The turning core of a pipette carousel carries six holders and a removable handle. Heights are from the plane on which the holders stand.

- Upper bush: 10 mm outside, 15 × 1 mm flange below, resting on a shaft's shoulder at 75 mm. A 15 mm washer holds the core down at 86.4 mm.
- Lower end: a hexagonal spigot, 40.6 mm across flats and 6.5 mm high, is welded in.
- Holders, every 60°: flat backs 22.1 mm from the axis; at 100.8 to 108.3 mm a dovetail groove, 16.9 mm at its neck, 45° flanks. Each pulls outward with 5 N.
- Handle: seats at 109 mm. Its plug, 34.6 mm across and 5.35 mm deep, has six lugs at its lower end, 5.5 mm wide, 2.5 mm high, reaching radius 19.5 mm. A 30° turn locks it. Cams in its bore stand in to radius 14.8 mm.
- The lock bears 100 N upward and 290 N·mm.
- 30,000 a year.

Six flat-backed holders suggest a hexagonal sleeve, 44 mm across flats. I mould it in ASA on a long core from below. The bore's draft makes the wall 1.6 mm at the bottom and thicker toward the top, where the handle pulls.

Each face ends in a dovetail guide 7.5 mm high, chamfered on top to lead the groove on. The upper bush sits in a 10 mm high hub on six spokes. Bush flange and hub end at 86 mm, so the washer leaves 0.4 mm free.

Above the hub the sleeve opens into six posts. The lugs drop between them and turn under their heads, against a stop. A pocket 0.5 mm deep under each head catches the lug when the stand is lifted.

Three tongues rise between the spokes to hold the lock. They are 20.5 mm long and 2.9 mm thick and bend 0.8 mm over the cams, with the nose loaded about 19 mm up: a strain of 1.5 × 2.9 × 0.8 / 19² = 1%. The release torque is to be tested.

CAD program (FreeCAD, mm):

```python
"""Rotor."""

import FreeCAD as App
import Part
from FreeCAD import Vector
import math

STATIONS = 6
PITCH = 360 / STATIONS
CORNER = PITCH / 2  # posts, lugs and seams lie between the stations
SHELL = 2.5
DRAFT, PLAY = 0.6, 0.1
JOURNAL_D = 8
BUSH_T = 1
BUSH_GRIP = 0.1
END_PLAY = 0.4
HOLDER_H = 108
PIP = 0.3
FLAT = 22
BORE_FLAT = 20.4
ROTOR_H = HOLDER_H + 2 * PIP + END_PLAY
GUIDE_T = 2.3
GUIDE_NECK = 8.2
GUIDE_HEAD = 10
GUIDE_H = 7.5
LEAD = 0.5
LEAD_H = 0.8
WINDOW_W = 10
SILL_Z = 96
HUB_TOP = 86
HUB_H = 10
HUB_WALL = 3
PLUG_R = 17.3
PLUG_BORE = 15.8
LUG_W = 5.5
LUG_H = 2.5
HEAD_T = 2.2
POCKET, LUG_PLAY = 0.5, 0.15  # the carried stand hangs with each lug in a pocket; play as the lug passes the pocket's lip
DETENT_ANGLES = 90, 210, 330  # three spring tongues between the rotor's spokes
DETENT_X, DETENT_T, DETENT_W, DETENT_H, NOSE_H = 10.8, 2.9, 9, 20.5, 3
CAM_R = 14.8
DETENT = 0.8
PLUG_L = HEAD_T + POCKET + LUG_PLAY + LUG_H
TRAP_W = 1
TRAP_H = 0.15

STATION_ANGLES = [i * PITCH for i in range(STATIONS)]
CORNER_ANGLES = [CORNER + a for a in STATION_ANGLES]


def lean(height):
    """How far a drafted wall leans over that height."""
    return height * math.tan(math.radians(DRAFT))


def polar(radius, angle, z=0):
    """The point at that radius and angle about the rotor's axis."""
    return Vector(radius * math.cos(math.radians(angle)), radius * math.sin(math.radians(angle)), z)


def around(shape, angles):
    """Copies of the shape, turned about the rotor's axis."""
    return [shape.rotated(Vector(0, 0, 0), Vector(0, 0, 1), a) for a in angles]


def outline(points, z):
    """A closed polygon at height z."""
    return Part.makePolygon([Vector(x, y, z) for x, y in points + points[:1]])


def rectangle(x, length, width, z):
    """A rectangle centred on (x, 0) at height z."""
    l, w = length / 2, width / 2
    return outline([(x - l, -w), (x + l, -w), (x + l, w), (x - l, w)], z)


def drafted_block(x, length, width, top, height):
    """A block that hangs from z = top and narrows downward."""
    inset = 2 * lean(height)
    return Part.makeLoft([rectangle(x, length - inset, width - inset, top - height),
                          rectangle(x, length, width, top)], True, True)


def hexagon(flat, z):
    """A hexagon with a flat on +x."""
    points = [polar(flat / math.cos(math.radians(CORNER)), a) for a in CORNER_ANGLES]
    return outline([(p.x, p.y) for p in points], z)


def rounded_hexagon(flat, radius, z):
    """A hexagon with a flat on +x and rounded corners."""
    arcs = []
    for a in CORNER_ANGLES:
        centre = polar((flat - radius) / math.cos(math.radians(CORNER)), a, z)
        arcs.append([centre + polar(radius, a + turn) for turn in (-CORNER, 0, CORNER)])
    edges = []
    for arc, following in zip(arcs, arcs[1:] + arcs[:1]):
        edges.append(Part.Arc(*arc).toShape())
        edges.append(Part.LineSegment(arc[2], following[0]).toShape())
    return Part.Wire(edges)


def dovetail(root, height):
    """A guide from x = root outward; its flanks lean 45 degrees, and its top is chamfered all round."""
    sections = []
    for z, inset in (0, 0), (height - LEAD_H, lean(height - LEAD_H)), (height, LEAD):
        back, face, neck, head = root + inset, FLAT + GUIDE_T - inset, GUIDE_NECK - 1.5 * inset, GUIDE_HEAD - 2.5 * inset
        half = [(back, neck + back - FLAT), (FLAT + head - neck, head), (face, head)]
        sections.append(outline([(x, -y) for x, y in half] + half[::-1], z))
    return Part.makeLoft(sections, True, True)


def rotor_bore():
    """The sleeve's inside, less the head of each post: a lug passes under a chamfered lip into a pocket, where a wall stops it."""
    side, lip = LUG_W / 2, HEAD_T + POCKET
    profile = [(-7, 0), (-7, -PLUG_L), (-side, -PLUG_L), (-side, -HEAD_T), (side + PLAY, -HEAD_T), (side + POCKET, -lip),
               (4.2, -lip), (7, 1.6 - lip), (7, 0)]
    wire = Part.makePolygon([Vector(PLUG_BORE, y, ROTOR_H + z) for y, z in profile + profile[:1]])
    head = Part.Face(wire).extrude(Vector(8, 0, 0))
    height = ROTOR_H - 1
    bore = Part.makeLoft([hexagon(BORE_FLAT, 0), hexagon(BORE_FLAT - lean(height), height)], True, True)
    trap = Part.Face(rounded_hexagon(BORE_FLAT + TRAP_W, 2, 0)).extrude(Vector(0, 0, TRAP_H))
    return bore.fuse(trap).removeSplitter().cut(around(head, CORNER_ANGLES))


def rotor_crown():
    """The room between the six posts: a window in each face, and the mouth for the handle's plug."""
    depth, mouth = ROTOR_H - HUB_TOP, PLUG_R + 2 * PLAY
    window = drafted_block(FLAT - 1, 14, WINDOW_W, ROTOR_H, ROTOR_H - SILL_Z)
    crown = Part.makeCone(mouth - lean(depth), mouth, depth, Vector(0, 0, HUB_TOP))
    rim = Part.makeCone(PLUG_R, PLUG_R + 0.8, 0.8, Vector(0, 0, ROTOR_H - 0.8))
    return crown.multiFuse([rim] + around(window, STATION_ANGLES)).removeSplitter()


guide = dovetail(FLAT - 1, GUIDE_H)
guide.translate(Vector(0, 0, ROTOR_H - GUIDE_H))
seat_r = (JOURNAL_D - BUSH_GRIP) / 2 + BUSH_T

tongue = Part.makeLoft([rectangle(DETENT_X + DETENT_T / 2 + 1.5 * lean(z), DETENT_T - lean(z), DETENT_W - 2 * lean(z), z)
                        for z in (0, DETENT_H)], True, True)
tip = CAM_R + DETENT
nose = Part.Face(outline([(tip, -0.25), (tip, 0.25), (tip - 2, 2.25), (tip - 2, -2.25)], DETENT_H - NOSE_H))
nose = nose.extrude(Vector(0, 0, NOSE_H))
nose = nose.makeChamfer(0.5, [e for e in nose.Edges
                              if e.CenterOfMass.x > tip - 0.01 and e.CenterOfMass.z > DETENT_H - 0.01])
detent = tongue.fuse(nose).removeSplitter()
detent.translate(Vector(0, 0, HUB_TOP))

rotor = Part.Face(rounded_hexagon(FLAT, 2, 0)).extrude(Vector(0, 0, ROTOR_H - GUIDE_H))
inset = lean(GUIDE_H)
top = Part.makeLoft([rounded_hexagon(FLAT, 2, ROTOR_H - GUIDE_H),
                     rounded_hexagon(FLAT - inset, 2 - inset, ROTOR_H)], True, True)
rotor = rotor.multiFuse([top] + around(guide, STATION_ANGLES)).removeSplitter()
rotor = rotor.cut(rotor_bore())

# hub on six spokes, and a bridge for each detent
hub_l = SILL_Z - HUB_TOP + HUB_H
hub = Part.makeCone(seat_r + HUB_WALL - lean(hub_l), seat_r + HUB_WALL, hub_l, Vector(0, 0, SILL_Z - hub_l))
spoke = drafted_block(BORE_FLAT / 2, BORE_FLAT, SHELL, SILL_Z, hub_l)
hub = hub.multiFuse(around(spoke, STATION_ANGLES)).removeSplitter()
rotor = rotor.fuse(hub).removeSplitter()
rotor = rotor.cut(rotor_crown())
bridge = drafted_block(DETENT_X + DETENT_T / 2, DETENT_T, 14, HUB_TOP, HUB_H)
rotor = rotor.multiFuse(around(bridge, DETENT_ANGLES)).removeSplitter()
rotor = rotor.multiFuse(around(detent, DETENT_ANGLES)).removeSplitter()
rotor = rotor.cut(Part.makeCylinder(seat_r, ROTOR_H))

result = rotor.removeSplitter()
Part.show(result)
```
